Please design the cross wall for the welded steel body of a low towing robot. It stands in the body twice, so we need 400 a year.

Measure x from the centre line and z from the ground. The floor plate is 7.9 thick with its top at 57.9, and has two slots 40.2 long at x ±150, made as wide as your wall needs. The side walls are 503.9 apart inside. A flat rim lies on top at 408.9: at one place only outside x ±222, at the other, where the bridge plate described below lies, over the full width. A castor deck, 9.5 thick with its underside at 155, has two tongues 40 wide at x ±150 that reach 8.5 into your wall. It pushes up with 1500 N.

At one of the two places a bridge plate 359.8 wide rests on the wall with its underside at 270; keep the space above it open. Cables pass at x ±221, z 335, in grommets for a 36 mm hole. A hoist's shackles with 12 mm pins pull up with 1600 N at each upper corner.

The wall ties floor, deck, rim and sides together, so I make it one flat piece of S235, laser-cut, with every joint located by its own outline. Plate of 9.5 mm swallows the deck's 8.5 mm tongues and leaves 1 mm for the weld.

Two 40 mm tabs reach 6.9 mm into the floor's slots, 1 mm short of its underside. The deck's slots are 0.2 mm larger than its tongues, so that plates go together by hand.

The middle is cut away above z 270, 380 mm wide. Its 10 mm corner radii lie just outside the bridge plate, which therefore sits flat. That leaves a post 62 mm wide at each side. The 36 mm cable hole keeps about 13 mm of steel on both sides.

The 14 mm lifting holes are at x ±209, z 383, with 19 mm of plate above them. Tearing out takes 2 x 19 x 9.5 = 361 mm², so 1600 N gives about 4 MPa.

At the place with the bridge plate the rim covers the wall's whole top, and no shackle can stand up through a closed rim. I therefore ask the rim's designer for a slot over each hole there, from x 190 to 222 on both sides and reaching 25 mm beyond both faces of the wall. The lifting holes at this place serve only with those slots. The body's top plate, which comes off for hoisting, ends only 11 mm in front of this wall, and the slots would leave two holes above the electrics. I ask its designer to make it 17 mm longer at that end, so that it reaches 3 mm past the slots. The wall itself stays the same at both places.

CAD program (CadQuery, mm):

```python
"""Bulkhead, drawn lying flat: y here is the height above the ground, the brief's z, and z here runs through the plate."""

import cadquery as cq

SHEET = 3.04
PLATE_5 = 4.76
PLATE_6 = 6.35
PLATE_8 = 7.94
PLATE_10 = 9.53


def both(*points):
    """The points and their mirror images across the centre line, left ones first."""
    return [(side * x, y) for side in (-1, 1) for x, y in points]


HALF = 255
SKIRT = 50
DECK_TOP = 420
SHELL_TOP = DECK_TOP - PLATE_5
INNER = HALF - SHEET
FIT_UP = 0.05  # the open shell is clamped onto the frame, and the welds bridge gaps of up to 0.5; drawn nearly shut
FLOOR_TOP = SKIRT + PLATE_8
RIM_BOTTOM = SHELL_TOP - PLATE_6
FRAME_HALF = INNER - FIT_UP
BULKHEAD_T = PLATE_10
LIFT_HOLES, LIFT_HOLE_D = both((209, 383)), 14  # in each bulkhead, for the shackles of a hoist
TAB_W = 40
TAB_PLAY = 0.2
TAB_SHORT = 1
WIDE_TABS = (-150, 150)
NOTCH_HALF, NOTCH_Z, NOTCH_R = 190, 270, 10
DUCT_X = 221
DUCT_Z = 335
DUCT_HOLE = 36
CASTOR_DECK = 155


def tabs(xs, edge, reach, t):
    """On the edge at this y of a plate that is t thick; reach has the sign of the way they point."""
    points = [(x, edge + reach / 2) for x in xs]
    return cq.Workplane("XY").pushPoints(points).rect(TAB_W, abs(reach)).extrude(t)


def slots(xs, start, width, t):
    """In a plate that is t thick, for the tabs of one that lies from this y on."""
    points = [(x, start + width / 2) for x in xs]
    return cq.Workplane("XY").pushPoints(points).rect(TAB_W + TAB_PLAY, width + TAB_PLAY).extrude(t)


deck_tabs = WIDE_TABS

wall = (
    cq.Workplane("XY")
    .polyline([(-FRAME_HALF, FLOOR_TOP), (FRAME_HALF, FLOOR_TOP), (FRAME_HALF, RIM_BOTTOM), (NOTCH_HALF, RIM_BOTTOM), (NOTCH_HALF, NOTCH_Z),
               (-NOTCH_HALF, NOTCH_Z), (-NOTCH_HALF, RIM_BOTTOM), (-FRAME_HALF, RIM_BOTTOM)])
    .close()
    .extrude(BULKHEAD_T)
    .edges("|Z")
    .filter(lambda e: abs(e.Center().y - NOTCH_Z) < 1)
    .fillet(NOTCH_R)
    .union(tabs(WIDE_TABS, FLOOR_TOP, TAB_SHORT - PLATE_8, BULKHEAD_T))
    .cut(slots(deck_tabs, CASTOR_DECK, PLATE_10, BULKHEAD_T))
)
wall = wall.cut(cq.Workplane("XY").pushPoints(both((DUCT_X, DUCT_Z))).circle(DUCT_HOLE / 2).extrude(BULKHEAD_T))
wall = wall.cut(cq.Workplane("XY").pushPoints(LIFT_HOLES).circle(LIFT_HOLE_D / 2).extrude(BULKHEAD_T))

result = wall
```
